- The underside of a robot's tool head: it meets kerbs and rubble when the head is lowered, and it shields the middle barrel and the leads above.
- Datum: the tool flange's face; x to the left, y forward, heights from the underside of the two cradles that carry the barrels.
- Cradles: y 110 to 130 and 306 to 326, with M5 threads underneath at x ±30, y 120 and 316.
- The head's back plate, y 0 to 12, hangs 42 mm lower than the cradles.
- Two barrel clamps have their screws at x ±115 and are tightened from below with this part in place.
- A 5 mm cable enters from below at x 30, y 42.
- Load: 1.4 kN upward, midway between the cradles, when the wrist's jack presses the head on a kerb at its peak force.
- Mud, gravel, rain. 20 a year.

Pressed on a kerb, the shoe is a beam over the 196 mm between its screw rows, with 69 N m in the middle. A flat 3 mm sheet of this width would see about 320 MPa, and 5052-H32 yields near 190. So both long edges are folded down as ribs, which brings it to about 73 MPa.

The ribs are also runners on kerbs and rubble. Over flat ground, with the head level, the wrist hangs lower and touches first. They are 34 mm deep at the back and taper to 18 mm at the front.

The shoe is 144 mm wide, which leaves the clamp screws at x ±115 free for a key. It starts at y 24, clear of the back plate, and ends flush with the front cradle.

It is laser-cut, folded twice and powder coated. Four M5 screws hold it, and a 9 mm hole with a grommet protects the cable.

CAD program (CadQuery, mm):

```python
"""Cage shoe. The origin is the wrist's pin, 320 mm behind the tool flange's face and 26 mm above the cradles' underside; forward is -y, and x points left."""

import cadquery as cq

WALL_T = 12
FLANGE_U = 320
CAGE_TO = 646
CAGE_BOTTOM = -26
CAGE_T = 3
CRADLE_T = 20
CRADLE_U = (430, 626)
CLEARANCE = {3: 3.4, 4: 4.5, 5: 5.5, 6: 6.6, 8: 9, 10: 11, 12: 13.5}
BEND_R = {2: 2.5, 3: 4, 4: 5, 5: 7, 6: 9}  # inside radius for each sheet thickness
BOTH = (1, -1)

SHOE_SCREWS = [(i * 30, -(u + CRADLE_T / 2)) for i in BOTH for u in CRADLE_U]

half, start = 72, FLANGE_U + WALL_T + 12
rib = [(-start, CAGE_BOTTOM), (-CAGE_TO, CAGE_BOTTOM), (-CAGE_TO, CAGE_BOTTOM - 18), (-start, CAGE_BOTTOM - 34)]

inside = (
    cq.Workplane("XY", origin=(0, -CAGE_TO, CAGE_BOTTOM - CAGE_T - 40))
    .box(2 * (half - CAGE_T), CAGE_TO - start, 40, centered=(True, False, False))
    .edges(">Z and |Y")
    .fillet(BEND_R[CAGE_T])
)

result = (
    cq.Workplane("YZ")
    .polyline(rib)
    .close()
    .extrude(half, both=True)
    .edges("|X and (not >Z)")
    .fillet(4)
    .edges(">Z and |Y")
    .fillet(BEND_R[CAGE_T] + CAGE_T)
    .cut(inside)
    .copyWorkplane(cq.Workplane("XY", origin=(0, 0, CAGE_BOTTOM)))
    .pushPoints(SHOE_SCREWS)
    .hole(CLEARANCE[5], CAGE_T)
    .copyWorkplane(cq.Workplane("XY", origin=(0, 0, CAGE_BOTTOM)))
    .pushPoints([(30, -362)])
    .hole(9, CAGE_T)
)
```
